- Servo motor shaft: carries the rotor, drives a clamping hub and turns an encoder.
- Datum: the output shoulder, z = 0, positive toward the hub.
- Hub: plain end 32 k6 x 58 mm with an M10 centre thread.
- Seal: 40 mm lip between z = -1.5 and -8.5.
- Front bearing: bore 40 mm, z = -14 to -32, fitted from the output end and held by a 1.75 mm circlip.
- Rotor core: bore 38 mm with a key 6 mm wide and 1.7 mm high, z = -52 to -142, and a 5 mm plate at each end; fitted from the rear.
- Rear bearing: bore 25 mm, z = -157.6 to -172.6.
- Encoder: taper 9.25 mm, 1:10, at z = -191, drawn in by an M5 screw that reaches 22 mm deep.
- 1,500 N sideways at z = 29; 33 Nm; 2,500 rpm.
- 6,000 a year.

Stress is not the problem. At the 31.4 mm relief beside the output shoulder, bending is 1,500 × 29 × 32/(π × 31.4³) = 14 MPa, so plain C45 turned from bar is enough. Fits decide the shape.

A 48 mm collar from z = -32 to -47 stops the front bearing on one side and the rotor on the other. From there the diameters fall toward the rear, 38, 31, 25 and 22 mm, so each piece slides on freely to its own seat.

The front bearing has to pass over the seal's track. I make the track 39.9 mm, so the bearing does not scratch it, then harden and grind it against wear by the lip.

The core's press fit is light, so a milled keyway, 6.06 mm wide and open to the rear, makes the torque safe. Reliefs 0.3 mm deep let the grinding wheel run out at the shoulders.

CAD program (OpenSCAD, mm):

```openscad
// Shaft.

$fn = 96;
eps = 0.01;

HOUSING_L = 158;
LEAD_IN = 0.5;
FRONT_T = 17;
FRONT_BEARING = [40, 80, 18];  // 6208
FRONT_BEARING_AT = -14;
FRONT_BEARING_END = FRONT_BEARING_AT - FRONT_BEARING[2];
REAR_X = -FRONT_T - HOUSING_L;
REAR_BEARING = [25, 52, 15];  // 6205
SPRING_GAP = 2.4;
// thread, pitch, thread depth, drill depth
CENTRE_TAP = [10, 1.5, 22, 28];
ENCODER_TAP = [5, 0.8, 24, 27];
DRILL_POINT = 140;
STACK_L = 90;
STACK_FRONT = -52;
STACK_REAR = STACK_FRONT - STACK_L;
CORE_BORE = 38;
CORE_FIT = 0.03;
CORE_KEY_W = 6;
CORE_KEY_H = 1.7;
CORE_KEY_PLAY = [0.03, 0.3];
END_PLATE_T = 5;
SHAFT_D = 32;
SHAFT_L = 58;
SHAFT_CHAMFER = 1;
K_FIT = 0.012;
COLLAR_D = 48;
SPACER_D = 31;
TAIL_D = 22;
TAIL_X = -191;
TRACK_D = 39.9;
REAR_BEARING_X = REAR_X + SPRING_GAP;
RELIEF_W = 2;
RELIEF_DEPTH = 0.3;
SEAL_RAMP = [0.7, 2];
CLIP_GROOVE_D = 37.5;
CLIP_GROOVE_W = 1.85;
TAPER_D = 9.25;
TAPER = 0.1;
TAPER_DEPTH = 13;
CENTRE_MOUTH = 14;
TAIL_MOUTH = 10.4;

CORE_SHOULDER = STACK_FRONT + END_PLATE_T;
CORE_END = STACK_REAR - END_PLATE_T;
REAR_SHOULDER = REAR_BEARING_X + REAR_BEARING[2];
// diameter, free end, shoulder
JOURNALS = [
    [SHAFT_D + K_FIT, SHAFT_L, 0],
    [FRONT_BEARING[0] + K_FIT, FRONT_BEARING_AT, FRONT_BEARING_END],
    [CORE_BORE + CORE_FIT, CORE_END, CORE_SHOULDER],
    [REAR_BEARING[0] + K_FIT, REAR_BEARING_X, REAR_SHOULDER]
];
TRACK_END = FRONT_BEARING_AT + CLIP_GROOVE_W;
KEYWAY_W = CORE_KEY_W + 2 * CORE_KEY_PLAY[0];
KEYWAY_FLOOR = CORE_BORE / 2 - CORE_KEY_H - CORE_KEY_PLAY[1];
KEYWAY_END = STACK_FRONT;  // where its round end begins

function lean(height, degrees) = height * tan(degrees);

function drill_tip(d) = lean(d / 2, 90 - DRILL_POINT / 2);

// Half section of a tapped blind hole down from z = 0, ending in the drill's point.
module tapped(tap) {
    thread = tap[0];
    drill = thread - tap[1];
    polygon([
        [0, eps], [thread / 2, eps], [thread / 2, -tap[2]],
        [drill / 2, -tap[2]], [drill / 2, -tap[3]],
        [0, -tap[3] - drill_tip(drill)]
    ]);
}

// Half section of a conical recess down from z = 0.
module recess(r_bottom, r_top, depth) {
    polygon([[0, eps], [r_top, eps], [r_top, 0], [r_bottom, -depth], [0, -depth]]);
}

// (radius, z) from the drive end to the tail, without grooves.
module shaft_profile() {
    end = JOURNALS[0][0] / 2;
    front = JOURNALS[1][0] / 2;
    core = JOURNALS[2][0] / 2;
    rear = JOURNALS[3][0] / 2;
    track = TRACK_D / 2;
    collar = COLLAR_D / 2;
    spacer = SPACER_D / 2;
    tail = TAIL_D / 2;
    c = LEAD_IN;
    polygon([
        [0, SHAFT_L],
        [end - SHAFT_CHAMFER, SHAFT_L], [end, SHAFT_L - SHAFT_CHAMFER], [end, 0],
        [track - SEAL_RAMP[0], 0], [track, -SEAL_RAMP[1]], [track, TRACK_END],
        [front, FRONT_BEARING_AT], [front, FRONT_BEARING_END],
        [collar - c, FRONT_BEARING_END], [collar, FRONT_BEARING_END - c],
        [collar, CORE_SHOULDER + c], [collar - c, CORE_SHOULDER],
        [core, CORE_SHOULDER], [core, CORE_END + c], [core - c, CORE_END],
        [spacer, CORE_END], [spacer, REAR_SHOULDER + c], [spacer - c, REAR_SHOULDER],
        [rear, REAR_SHOULDER], [rear, REAR_BEARING_X + c], [rear - c, REAR_BEARING_X],
        [tail, REAR_BEARING_X], [tail, TAIL_X + c], [tail - c, TAIL_X],
        [0, TAIL_X]
    ]);
}

module groove(root, start, end) {
    polygon([[root / 2, start], [root / 2 + 2, start], [root / 2 + 2, end], [root / 2, end]]);
}

module shaft_grooves() {
    for (j = JOURNALS)
        groove(round((j[0] - 2 * RELIEF_DEPTH) * 10) / 10,
               j[2], j[2] + sign(j[1] - j[2]) * RELIEF_W);
    groove(CLIP_GROOVE_D, FRONT_BEARING_AT, TRACK_END);
}

module keyway() {
    translate([KEYWAY_FLOOR, 0, 0])
        rotate([90, 0, 90])
            linear_extrude(COLLAR_D / 2 - KEYWAY_FLOOR)
                hull()
                    for (z = [CORE_END, KEYWAY_END])
                        translate([0, z]) circle(d = KEYWAY_W);
}

module shaft() {
    difference() {
        rotate_extrude()
            difference() {
                shaft_profile();
                shaft_grooves();
                translate([0, SHAFT_L]) {
                    tapped(CENTRE_TAP);
                    recess(0, CENTRE_MOUTH / 2, lean(CENTRE_MOUTH / 2, 60));
                }
                translate([0, TAIL_X]) mirror([0, 1]) {
                    tapped(ENCODER_TAP);
                    recess((TAPER_D - TAPER * TAPER_DEPTH) / 2, TAPER_D / 2, TAPER_DEPTH);
                    recess(0, TAIL_MOUTH / 2, lean(TAIL_MOUTH / 2, 60));
                }
            }
        keyway();
    }
}

shaft();
```
